A 120 V transformer coil ends in aluminium foil, 310 mm high, on the outside of its secondary. We need the conductor from there to the phase's output terminal: 208 A continuous at no more than 1.8 A/mm², and 6 kA for 2 s in a fault. Three go into each unit, 4,500 a year.

Take y forward from the foil's outer face and z up from its lower edge.

- Duct: 10 mm deep in front of the foil, closed by an insulating barrier that ends at z 340. Keep 5 mm open for air.
- Insulating blocks above the coil: 48 mm apart, centred on the lead.
- Terminal: aluminium plate 50 mm wide, back face at y 89, top edge at z 390. It is fixed to an insulating bar whose top is at z 340.
- Neutral conductor overhead: underside at z 360 as far as y 59. Stay 10 mm below it.

The winding runs at up to 190 °C, and the foil joint is buried for good.

Between the barrier and bar at z 340 and the neutral conductor at z 360, only a thin, flat conductor gets through. I use 32 x 4.76 mm bus bar with its underside at z 345: 5 mm above the bar, 10.2 mm below the neutral. In the duct it leaves 5.2 mm for air up to z 340, where the first bend begins. This bend has 5 mm inside radius, which leaves 5 mm open at the barrier's top edge; a 12 mm radius would come within 2.3 mm of it. The second bend has the same radius, so that one tool makes both.

The section is 152 mm², so 208 A gives 1.4 A/mm². A fault of 6 kA for 2 s adds about 60 K: 39.5² x 2 x 0.000048 / 0.0024.

The bar stands against the foil's whole height, turns forward over the barrier, then turns up behind the terminal. This last leg stops 7 mm below the terminal's top edge, and the terminal is 9 mm wider on each side, so fillet welds fit on three edges.

Aluminium 1350 welds directly to the foil and the terminal. In a soft grade it takes both bends at 5 mm inside radius, about one thickness. The 0.8 mm edge rounding protects the foil.

The model, in build123d:

```python
"""Finish lead. y = 0 is the foil's outer face; z = 0 is the underside of the forward run, 345 mm above the foil's lower edge."""

from build123d import *

RIGHT = (1, 0, 0)
SKIN = 1.52
BUS, BUS_R, BUS_EDGE = 4.76, 5, 0.8  # bus bar: tight bends clear the barrier's top edge, rounded edges spare foil and paper
RAIL_H = 80
FLOOR_Z = RAIL_H + SKIN
PAD_T = 12
LEG = 90
STACK = 120
WINDOW_H = 380
CORE_H = WINDOW_H + 2 * LEG
BOARD_T = 6  # insulating board under the core and between core and coil
WINDING_H = 340
MARGIN = 15
SLEEVE_T = 2
DUCT = 10
LV_BUILD = 18
BORE_Y = STACK / 2 + BOARD_T
LV_Y = BORE_Y + SLEEVE_T + DUCT
LOWER_Z = FLOOR_Z + PAD_T
CORE_Z = LOWER_Z + BOARD_T
MID_Z = CORE_Z + CORE_H / 2
COIL_TOP = MID_Z + WINDING_H / 2
LEAD_Z = COIL_TOP + 20
BAR_T = 25
BAR_Y = 160
FACE_Y = BAR_Y + BAR_T
LEAD_W = 32
LEAD_TURN_UP = 38
FOIL_Z, FINISH_REACH = COIL_TOP - WINDING_H + MARGIN, FACE_Y - LV_Y - LV_BUILD - BUS / 2
FINISH_LINE = [(BUS / 2, FOIL_Z - LEAD_Z), (BUS / 2, BUS / 2), (FINISH_REACH, BUS / 2), (FINISH_REACH, LEAD_TURN_UP)]  # the bar's middle in (y, z)

with BuildPart() as bar:
    with BuildLine(Plane.YZ) as middle:
        FilletPolyline(*FINISH_LINE, radius=BUS_R + BUS / 2)
    with BuildSketch(Plane(middle.line @ 0, x_dir=RIGHT, z_dir=middle.line % 0)):
        RectangleRounded(LEAD_W, BUS, BUS_EDGE)
    sweep()

result = bar.part
```
